- The lower goods compartment of a hotel delivery robot: smooth, wipeable and closed except at the front.
- Datum: x from the centreline, y aft from the wheel axle, z from the floor.
- Clear room: at least 300 wide, 220 high, 360 mm deep.
- Tower posts leave 336 mm between them. Their front faces are at y −176, with M4 threads at x ±176, z 300, 440 and 570. A 3 mm trim strip is clamped by the same screws.
- A sill ends below at z 284; the next compartment's front begins at z 592.5.
- Door motors below reach z 324, their brackets z 326.
- A shelf supports the floor from y 18 to 164 and can follow a slight lean.
- The floor must run forward to about y −203, just behind a separate lip that is bonded underneath.
- Load: 150 N of goods. 3,000 a year.

A deep tub without seams is easiest to wipe, so the compartment is one ABS moulding with 3 mm walls. It is 320 x 240 mm at the back and 384 mm deep.

The posts decide the draft. At 0.52 degrees the outside grows to 333 mm at the mouth, 1.5 mm clear of each post. At 1 degree it would be over 339 mm and would not go in.

A flat apron round the mouth, 362 mm wide, lies on the posts' front faces and has 4.5 mm holes for the six screws. It also hides the frame between z 284.5 and 592. A ledge carries the floor forward to y −203. Corners are R12 and the rear edges R6 for cleaning.

Ahead of the shelf, 194 mm of floor is unsupported. At the walls' 3 mm and taken as a strip, 150 N at its middle gives 150 × 194 / 4 / 480 mm³ = 15 MPa, which ABS bears. But with ABS at 2,300 MPa the same strip sags 150 × 194³ / (48 × 2,300 × 720 mm⁴) = 14 mm, and the motor brackets are only 7 mm below. The side walls help, but not surely enough: at 3 mm, the loaded floor can press on the brackets.

So from the apron to y 14, just short of the shelf, the floor is thickened downward to 5 mm over a width of 280 mm. That strip sags 150 × 194³ / (48 × 2,300 × 2,917 mm⁴) = 3.4 mm, with at least 4.1 mm free above the brackets. The step at its end faces aft, so the tub still draws, and the floor on the shelf stays as thin as the walls. This costs 0.12 kg of ABS. The thick floor also takes nearly three times as long to cool as the walls, and may sink or warp a little. The sag and the flatness there are still to be tested.

The model, in build123d:

```python
"""Lower liner."""

import math
from build123d import *

SIDES = (-1, 1)
RIGHT = (1, 0, 0)
FORE = (0, -1, 0)
AFT = (0, 1, 0)
CUT = Mode.SUBTRACT
WALL = 3
DRAFT = 0.6
INSIDE_R = WALL / 2
SILL_Z = 284
DOOR_SEAM_Y = -179
BAY_W, BAY_BACK, BAY_R, BAY_DRAFT, LEDGE_Y = 320, 205, 12, 0.52, -204
LIP_T = 2.5
LEDGE_T = 3.5
BAY_FLARE = (BAY_BACK - DOOR_SEAM_Y) * math.tan(math.radians(BAY_DRAFT))
BAY_H = {"lower": 240, "upper": 315}
BAY_Z = {"lower": 335, "upper": 608}  # floor at the mouth
THICK_T, THICK_Y = 5, 14  # the floor's thickness ahead of the shelf, and where it ends
APRON_X, APRON_Z = 181, {"lower": (SILL_Z + 0.5, 592), "upper": (592.5, 935)}
JAMB_SCREW_X, JAMB_SCREW_Z = 176, (300, 440, 570, 648, 778, 918)
CLEAR = {3: 3.4, 4: 4.5, 5: 5.5, 6: 6.6, 8: 9}  # ISO 273 medium


def slope(degrees):
    return math.tan(math.radians(degrees))


def both_sides(points):
    return [(s * x, *rest) for s in SIDES for x, *rest in points]


def facing(at, way, x_dir=None):
    """A place whose z axis points that way."""
    return Plane(at, x_dir=x_dir or (AFT if way[0] else RIGHT), z_dir=way).location


def rods(points, way, d, length, mode=Mode.ADD, draft=0):
    """Round bars from these points; with draft they grow along the way."""
    with Locations(*[facing(p, way) for p in points]):
        if draft:
            Cone(d / 2, d / 2 + length * slope(draft), length, align=(None, None, Align.MIN), mode=mode)
        else:
            Cylinder(d / 2, length, align=(None, None, Align.MIN), mode=mode)


def holes(points, way, d, depth, draft=0):
    rods(points, way, d, depth, CUT, draft)


def ribs(rows, way, length, mode=Mode.ADD):
    """Drafted ribs, each (middle of its tip, width, height), that grow along the way."""
    for at, w, h in rows:
        extrude(Face.make_rect(w, h, Plane(facing(at, way))), amount=length, taper=-DRAFT, mode=mode)


def bay_body(door, wall=0):
    """A compartment's room, or with a wall the solid round it, opening toward the mouth by its draft."""
    with BuildPart() as body:
        with BuildSketch(Plane(facing((0, BAY_BACK + wall, BAY_Z[door] + BAY_FLARE + BAY_H[door] / 2), FORE))):
            RectangleRounded(BAY_W + 2 * wall, BAY_H[door] + 2 * wall, BAY_R + wall)
        extrude(amount=BAY_BACK + wall - DOOR_SEAM_Y, taper=-BAY_DRAFT)
        fillet(body.edges().group_by(Axis.Y)[-1], 6 + wall)
    return body.part


door = "lower"

z0, z1 = APRON_Z[door]
with BuildPart() as tub:
    add(bay_body(door, WALL))
    with BuildSketch(Plane(facing((0, DOOR_SEAM_Y, (z0 + z1) / 2), AFT))):
        Rectangle(2 * APRON_X, z1 - z0)
    extrude(amount=WALL, taper=2)
    fillet(tub.faces().filter_by(Plane.XZ).sort_by(Axis.Y)[1].inner_wires()[0].edges(), INSIDE_R)
    ribs([((0, THICK_Y, BAY_Z[door] - WALL + (THICK_Y - DOOR_SEAM_Y) * slope(BAY_DRAFT)), BAY_W - 40, 2 * (THICK_T - WALL))], FORE, THICK_Y - DOOR_SEAM_Y - 1)  # thickens the floor downward, clear of the motor brackets
    fillet(tub.edges().sort_by_distance((0, DOOR_SEAM_Y + WALL, BAY_Z[door] - THICK_T))[0], INSIDE_R)
    add(bay_body(door), mode=CUT)
    fillet(tub.faces().sort_by(Axis.Y)[0].inner_wires()[0].edges(), WALL)
    ribs([((0, LEDGE_Y + LIP_T / 2, BAY_Z[door] - 2), BAY_W - 24, 2.4)], AFT, DOOR_SEAM_Y - LEDGE_Y + 2)  # the floor runs on to the threshold
    fillet(tub.edges().sort_by_distance((0, DOOR_SEAM_Y, BAY_Z[door] - LEDGE_T))[0], INSIDE_R)
    holes(both_sides([(JAMB_SCREW_X, DOOR_SEAM_Y, z) for z in JAMB_SCREW_Z if z0 < z < z1]), AFT, CLEAR[4], WALL)

result = tub.part
```
